Two disc brushes turn side by side under a steel deck, and the water they throw up must stay off the motors and leads above. Please design the guard.

Datum is the deck's underside, midway between the brush axes; x runs across, y to the rear. The axes are at x = ±116. Each brush is 229 mm across its bristles; its disc has a rim of 110.5 mm radius, whose top is 23 mm below the deck, and the bristle tips are 61 mm below. Around each axis, motor screws, a 76 mm pressure plate and the brush's neck need a clear circle of 105 mm. Water jets come through the deck at (±116, 64), 10 mm across. The deck has M4 threads at (±176, ±40).

Stay within 490 × 250 mm and 35 mm below the deck. Brushes are pulled off downward. Expect detergent and grit. 2,000 a year.

A single shallow tray with two round cups follows both brushes and leaves their undersides free for removal. The cups are 243 mm across at the hem and 27 mm deep, so they reach past the tops of the disc rims but stay 34 mm above the bristle tips. Inside, about 8 mm remains round each rim.

The cups overlap in the middle, and a 5 mm radius rounds the waist between them. The top has 112 mm openings round the axes, 13 mm holes for the jets and four 4.8 mm screw holes.

ABS stands the mild detergent and takes knocks. Injection moulding suits the thin, open shape at this volume: the wall is 2.5 mm, the sides lean about 2 degrees, and the mould opens straight up and down without a slide. The top edge is rounded by 4 mm outside.

The model, in CadQuery:

```python
"""Splash guard, in the machine's coordinates: the brief's datum lies at (0, -190, 89), and z runs up."""

import cadquery as cq

COVER_WALL = 3
COVER_R = COVER_WALL / 2
BRUSH_X = 116
BRUSH_Y = -190
DECK_Z = 89
GUARD_R = 121
GUARD_WAIST_R = 5
GUARD_HEM = 62
NOZZLES, GUARD_SCREWS = [(BRUSH_X, -126), (-BRUSH_X, -126)], [(side * 176, y) for y in (-230, -150) for side in (1, -1)]


def guard_body(wall=0):
    cups = [
        cq.Solid.makeCone(
            GUARD_R - wall + 0.5,
            GUARD_R - wall - 0.5,
            DECK_Z - GUARD_HEM,
            cq.Vector(side * BRUSH_X, BRUSH_Y, GUARD_HEM - wall),
            cq.Vector(0, 0, 1),
        )
        for side in (1, -1)
    ]
    return (
        cq.Workplane(obj=cups[0])
        .union(cq.Workplane(obj=cups[1]))
        .edges(cq.selectors.BoxSelector((-1, BRUSH_Y - GUARD_R, 0), (1, BRUSH_Y + GUARD_R, DECK_Z + 1)))
        .fillet(GUARD_WAIST_R + wall)
        .faces(">Z")
        .edges()
        .fillet(COVER_R + 2.5 - wall)
    )


form = guard_body()
hollow = guard_body(2.5)

result = (
    form.cut(hollow)
    .faces(">Z")
    .workplane(origin=(0, 0, DECK_Z))
    .pushPoints([(BRUSH_X, BRUSH_Y), (-BRUSH_X, BRUSH_Y)])
    .hole(112)
    .pushPoints(NOZZLES)
    .hole(13)
    .pushPoints(GUARD_SCREWS)
    .hole(4.8)
)
```
